- Closes the top of the housing on a driverless truck's head. Roof and housing shell come off forwards as one piece.
- Datum: centre line, front face, floor.
- Shell in plan: front 430 wide, then facets that sweep back 70 mm to the full width of 790; flanks end 385 back.
- The finished top is 605 high over the front facet and falls in a straight line to 590 at the flanks.
- Two mast posts, 30 wide and 80 deep, stand in the rear corners: outer faces 392 from the centre line, front faces 300 back. They stay when the housing is removed.
- A beam joins the posts, its rear face 380 back, its top 1 mm under the roof.
- Someone may lean on it with 200 N.
- Dry hall; 120 a year.

The shell fixes the outline, so what remains is how the roof passes the posts and takes a leaning person.

It is one piece of 1.5 mm DC01, laser-cut, with two folds of under 5° where the flat middle meets the falling sides. Its edge follows the outside of the shell, where it is welded; the powder coat comes after that.

The posts stay behind when the housing leaves forwards, so the two rear corners are notches open to the rear, not closed holes. They keep 1.5 mm off the posts' inner and front faces, and their inside corners have a 3 mm radius.

The rear edge between the notches runs to 385 mm, past the beam. Under a leaning person the sheet sinks 1 mm and then rests on the beam, so it needs no flange or rib there.

The part in build123d (millimetres):

```python
"""Roof."""

from build123d import *

HALF_WIDTH, FACET, SWEEP, DEPTH = 395, 215, 70, 385  # the outer facets sweep back from x = FACET
ROOF_TOP = 605
ROOF_FALL = 15
SKIN, SKIN_BEND = 1.5, 2
HOUSING_GAP = 1.5
INSIDE = HALF_WIDTH - SKIN - HOUSING_GAP
REAR = 380  # rear face of deck and posts
POST_W = 30
POST_D = 80
POST_X, POST_Y = INSIDE - POST_W / 2, REAR - POST_D / 2


def mirrored(half):
    """The right half of an outline, followed by the left."""
    return [*half, *((-x, *rest) for x, *rest in reversed(half))]


def beside(points, by):
    """The polyline that runs `by` to the left of the given one."""
    ways = [(Vector(*b) - Vector(*a)).normalized() for a, b in zip(points, points[1:])]
    lefts = [Vector(-w.Y, w.X) for w in (ways[0], *ways, ways[-1])]
    return [tuple(Vector(*p) + (a + b) * (by / (1 + a.dot(b))))[:2] for p, a, b in zip(points, lefts, lefts[1:])]


ROOF_LINE = [(HALF_WIDTH + 3, ROOF_TOP - ROOF_FALL), (FACET, ROOF_TOP), (-FACET, ROOF_TOP), (-HALF_WIDTH - 3, ROOF_TOP - ROOF_FALL)]
Y = Vector(0, 1, 0)
Z = Vector(0, 0, 1)


def outline(*points):
    """A polygon; a third number rounds that corner."""
    with BuildSketch() as sketch:
        Polygon(*(p[:2] for p in points), align=None)
        for p in points:
            if len(p) > 2:
                fillet(sketch.vertices().sort_by_distance(p[:2])[0], p[2])
    return sketch.sketch


def bent(points, t, r):
    """The section of a sheet that lies to the left of a polyline, with inside bend radius r."""
    near, far = [points[0]], []
    other = beside(points, t)
    for a, b, c, behind in zip(points, points[1:], points[2:], other[1:]):
        turns_left = (b[0] - a[0]) * (c[1] - b[1]) > (b[1] - a[1]) * (c[0] - b[0])
        near.append((*b, r + t * turns_left))
        far.append((*behind, r + t * (not turns_left)))
    return outline(*near, points[-1], other[-1], *reversed(far), other[0])


notch_x, notch_y = POST_X - POST_W / 2 - 1.5, POST_Y - POST_D / 2 - 1.5
with BuildPart() as roof:
    extrude(Plane.XZ * bent(ROOF_LINE, SKIN, SKIN_BEND), DEPTH, dir=Y)
    extrude(outline(*mirrored([(FACET, 0), (HALF_WIDTH, SWEEP), (HALF_WIDTH, notch_y), (notch_x, notch_y, 3), (notch_x, DEPTH)])), ROOF_TOP + 1, dir=Z, mode=Mode.INTERSECT)

result = roof.part
```
